Design the upright wall between the roasting deck and the warming bath of a doner machine. It closes the base and supports the deck's front edge, and hot fat from the deck runs down it. Take the frame's front face and the level of the bath's floor as datums. The wall stands against the frame's face, between side walls 696 mm apart, and its foot meets the bath's floor at height 0. The deck is 640 mm wide and falls 4 degrees toward the front; its underside is 165.4 mm high at the frame's face, and its front edge lies 13 mm behind that face. The deck weighs about 5 kg and is leaned on during cleaning. A drip lip and two tray rails are welded to the wall's front. 200 a year.

Fat has to cross from the deck to the wall without finding a joint, so wall and deck support are one folded sheet. It is 1.5 mm stainless 304, 696 mm wide, laser-cut with a single bend.

The upright part is about 165 mm high. At the top it turns back in a flange 32 mm deep that rises at the deck's own 4 degrees, so the deck lies flat on it. The deck's edge starts about 15 mm behind the wall's front, which leaves some 17 mm of bearing. The uncovered strip in front slopes down to the rounded bend, and fat runs over it and down the face.

One joint is left, between deck and flange, and silicone closes it. A deck that only lay on the flange would let fat through: the lap rises just 1.2 mm over its 17 mm, while fat can climb some 70 mm in a gap of 0.1 mm, so it would creep under the deck and drip into the base. The deck is therefore bedded on the flange in an unbroken 3 mm bead of food-grade silicone for 250 °C, along all 640 mm of its front edge and round both corners, 17 mm back to the flange's rear edge, or fat would creep in from the sides. Flange and deck are degreased where they meet, the bead is laid on the flange, and the deck is lowered onto it and pressed down. The bead's 7 mm² spread over the 17 mm make a bed of 0.4 mm, too thin to alter the deck's fall. What comes out in front is wiped off no higher than the deck, so that it doesn't dam the fat. To take the deck out, the bed is cut with a thin blade from the front, and a new bead is laid afterwards.

The flange also stiffens the long top edge against a leaning hand. Side edges and foot are plain, for tight welds to the side walls and the bath. There are no holes for fat or water to get through.

CAD program (build123d, mm):

```python
"""Front wall. The origin is midway between the side walls, 135 behind the frame's front face and 38 below the bath's floor; y points back, z up."""

import math
from build123d import *

BACK = (0, 1, 0)
THIN = 1.2
SKIN = 1.5
WALL = 2
BASE_X, BASE_Y, BASE_Z = 350, (-135, 620), 38
FALL_DEG = 4  # deck and trays drain toward the front
FALL = Location((0, 0, 214), (FALL_DEG, 0, 0))


def about(centre, width):
    return centre - width / 2, centre + width / 2


def outline(corners):
    """A flat face through corners (x, y, z); a fourth number rounds that corner."""
    face = Face(Wire.make_polygon([c[:3] for c in corners]))
    for c in corners:
        if len(c) > 3:
            face = face.fillet_2d(c[3], [face.vertices().sort_by_distance(c[:3])[0]])
    return face


def at_x(x, corners):
    return [(x, *c) for c in corners]


def flap(a, b, reach, inset=0):
    """A flange on the edge a to b that reaches by the vector given, drawn in by inset at both ends."""
    a, b = Vector(a), Vector(b)
    step = (b - a).normalized() * inset
    return [tuple(p) for p in (a + step, b - step, b - step + Vector(reach), a + step + Vector(reach))]


def band(path, place, span):
    """The faces of one folded section; place is at_x, which puts corners at a given x."""
    return [place(span[0], [a, b]) + place(span[1], [b, a]) for a, b in zip(path, path[1:])]


def shared_edge(first, second):
    """Where two outlines lie on one line: a point, the line's direction, and from where to where along it."""
    ring = lambda corners: [(Vector(a[:3]), Vector(b[:3])) for a, b in zip(corners, corners[1:] + corners[:1])]
    for a, b in ring(first):
        along = (b - a).normalized()
        for c, d in ring(second):
            if all((p - a).cross(along).length < 1e-4 for p in (c, d)):
                low, high = sorted((p - a).dot(along) for p in (c, d))
                if min(high, (b - a).length) - max(low, 0) > 1:
                    return a, along, max(low, 0), min(high, (b - a).length)


def sheet(t, inward, *outlines):
    """Folded sheet from the sharp-cornered outlines of one side; the metal lies toward inward of the first.
    Each shared edge becomes a bend of inside radius t, with reliefs where it ends inside a face."""
    whole = [outline(c) for c in outlines]
    faces, bends = list(whole), []
    normals = {0: whole[0].normal_at() * math.copysign(1, whole[0].normal_at().dot(Vector(inward)))}
    for k in range(1, len(outlines)):
        j, (a, along, low, high) = next((j, e) for j in range(k) if (e := shared_edge(outlines[j], outlines[k])))
        into = {}
        for i in (j, k):
            way = whole[i].normal_at().cross(along)
            into[i] = way if whole[i].is_inside(a + along * (low + high) / 2 + way * 0.1) else -way
        axis = Axis(a, into[k].cross(into[j]))
        angle = (-into[j]).get_angle(into[k])
        normals[k] = normals[j].rotate(Axis((0, 0, 0), axis.direction), angle)
        reach = 2 * t if into[k].dot(normals[j]) > 0 else -t
        setback = abs(reach) * math.tan(math.radians(angle / 2))
        for i in (j, k):
            cut = lambda u, v, deep: faces[i] - Face(Wire.make_polygon(flap(a + along * u - into[i] * 0.01, a + along * v - into[i] * 0.01, into[i] * (deep + 0.01))))
            ends = []
            for end, s in ((low, -1), (high, 1)):
                goes_on = whole[i].is_inside(a + along * (end + s * (t + 1)) + into[i] * 0.1)
                ends.append(end if goes_on else end + s * (t + 1 + 3 * setback))
                if goes_on:
                    faces[i] = cut(end, end + s * t, setback + t).face()
            faces[i] = cut(*ends, setback).face()
        bends.append((j, k, a, along, low, high, into, setback, reach, axis.direction, angle))
    solids = [Solid.extrude(face, normals[i] * t) for i, face in enumerate(faces)]
    for j, k, a, along, low, high, into, setback, reach, turn, angle in bends:
        for i in (j, k):
            on_line = [(Vector(v) - a).dot(along) for v in faces[i].vertices() if abs((Vector(v) - a).dot(into[i]) - setback) < 1e-4]
            low, high = max(low, min(on_line)), min(high, max(on_line))
        start = a + into[j] * setback
        edge = Face(Wire.make_polygon(flap(start + along * low, start + along * high, normals[j] * t)))
        solids.append(Solid.revolve(edge, angle, Axis(start + normals[j] * reach, turn)))
    add(solids[0].fuse(*solids[1:], tol=1e-5))


def fall_z(y, w):
    """Height at y of the sloping plane that lies w above the deck."""
    return FALL.position.Z + y * math.tan(math.radians(FALL_DEG)) + w / math.cos(math.radians(FALL_DEG))


y, under = BASE_Y[0] - SKIN, -THIN
with BuildPart() as p:  # the deck is bedded on the flange in food-grade silicone
    sheet(SKIN, BACK, *band([(y, BASE_Z), (y, fall_z(y, under)), (y + 32, fall_z(y + 32, under))], at_x, about(0, 2 * (BASE_X - WALL))))

result = p.part
```
